A robot thumb swings through 93 degrees, driven by a worm, and this is the wheel that the worm turns. Its axis is a fixed 3 mm steel pin; take z along it, with z = 0 level with the worm's axis, which crosses at a right angle 14.4 mm away. The worm is stainless steel with one right-hand start, module 0.8, 20 degree flanks and a 9.6 mm pitch diameter. The thumb's bracket is a 7 mm thick tongue on the same pin, from z = −3.7 downward, and must be driven without noticeable play. Seen from +z, it points between 73 and 166 degrees clockwise from the line toward the worm. A lug stands at z = 3.6, and the cover leaves a radius of 11 mm. Torque is 1.1 N m, at most 2 N m; lightly greased, 200 a year.

A centre distance of 14.4 mm less half the worm's 9.6 mm leaves a pitch radius of 9.6 mm: 24 teeth of module 0.8. At 2 N m the teeth carry 2 / 0.0096 = 208 N, much for teeth this small. I therefore make the rim 7 mm wide and let the gaps wrap round the worm, so that they bear on a line across the face. The contact pressure is estimated at 400 MPa and its wear has to be tested. Phosphor bronze runs well against the steel worm.

The swing covers 93 / 15 = 6.2 tooth pitches. With neighbours in mesh at each end, 11 gaps are enough, and the rest of the rim stays plain.

The blank is turned with a shallow throat and a 3.03 mm bore. A slitting saw then cuts each gap in steps on an indexer, which needs no special hob. A 16 mm hub has a 7.04 mm slot whose jaws take the bracket's tongue with 0.02 mm of play a side.

The model, in FreeCAD:

```python
"""Swing wheel. Throated: its teeth wrap round the worm and bear on a line across the face. Where the worm never comes, the rim is plain."""

import math
import FreeCAD as App
import Part
from FreeCAD import Vector

THUMB_POSE = {"rotation": 15, "swing": 72, "bend": 22}
RUN = 0.03
SWING_Y = -6.4


class SWING_GEAR:
    module = 0.8
    teeth = 24
    face = 7
    worm = 9.6


BACKLASH = 0.08
SWING_RIM, SWING_GAPS = 21.2, range(-8, 3)  # the throated wheel's outside, and the gaps that the worm passes in the thumb's travel
SWING_HUB = (16, 3)
Z = Vector(0, 0, 1)

SWING_WORM_Y = SWING_Y + (SWING_GEAR.teeth * SWING_GEAR.module + SWING_GEAR.worm) / 2


def turned(profile):
    """Revolves the corners (diameter, z) about Z."""
    points = [Vector(d / 2, 0, z) for d, z in profile]
    return Part.Face(Part.makePolygon(points + points[:1])).revolve(Vector(), Z, 360)


def spline(points):
    curve = Part.BSplineCurve()
    curve.interpolate(Points=points, Parameters=[float(k) for k in range(len(points))])
    return curve.toShape()


def worm_gap(g, z):
    """Section of the gap on +x that the worm generates at that height. There its thread is a rack that rolls on the pitch circle."""
    pitch, centres, slope, rise = g.teeth * g.module / 2, (g.teeth * g.module + g.worm) / 2, math.tan(math.radians(20)), g.module / 2
    root = centres - math.sqrt((g.worm / 2 + 1.25 * g.module) ** 2 - z ** 2)

    def rack(x, side):
        return rise * math.atan2(z, centres - x) + side * (math.pi * g.module / 4 + BACKLASH / 2 - (math.hypot(centres - x, z) - g.worm / 2) * slope)

    def rolled(point, distance):
        return App.Rotation(Z, math.degrees(distance / pitch)).multVec(point)

    def contact(x, side):
        out = math.hypot(centres - x, z)
        y = (pitch - x) / (rise * z / out ** 2 + side * slope * (centres - x) / out)
        return rolled(Vector(x, y, z), rack(x, side) - y)

    left, right = ([contact(root + (SWING_RIM / 2 + 0.1 - root) * k / 6, side) for k in range(7)] for side in (-1, 1))
    floor = [left[0], *(rolled(Vector(root, 0, z), rack(root, side) + side * BACKLASH) for side in (-1, 1)), right[0]]
    lines = [Part.LineSegment(a, b).toShape() for a, b in zip(floor, floor[1:])]
    return Part.Wire([spline(left[::-1]), *lines, spline(right), Part.LineSegment(right[-1], left[-1]).toShape()])


def swing_wheel_blank():
    half = SWING_GEAR.face / 2
    chamfer = 0.5
    return turned([
        (3 + RUN, -half - SWING_HUB[1]),
        (SWING_HUB[0], -half - SWING_HUB[1]),
        (SWING_HUB[0], -half),
        (SWING_RIM - 2 * chamfer, -half),
        (SWING_RIM, -half + chamfer),
        (SWING_RIM, half - chamfer),
        (SWING_RIM - 2 * chamfer, half),
        (3 + RUN, half),
    ])


g, half = SWING_GEAR, SWING_GEAR.face / 2
gap = Part.makeLoft([worm_gap(g, (half + 0.1) * k / 3) for k in range(-3, 4)], True, False, False, 8)

wheel = swing_wheel_blank()
wheel = wheel.cut(Part.makeTorus(SWING_WORM_Y - SWING_Y, g.worm / 2 - g.module))
for k in SWING_GAPS:
    wheel = wheel.cut(gap.rotated(Vector(), Z, k * 360 / g.teeth))
jaws = Part.makeBox(2 * 3.52, 20, 10 - half - 0.2, Vector(-3.52, -10, -10))
wheel = wheel.cut(jaws.rotated(Vector(), Z, -THUMB_POSE["swing"]))  # jaws that drive the bracket

result = wheel
Part.show(result)
```
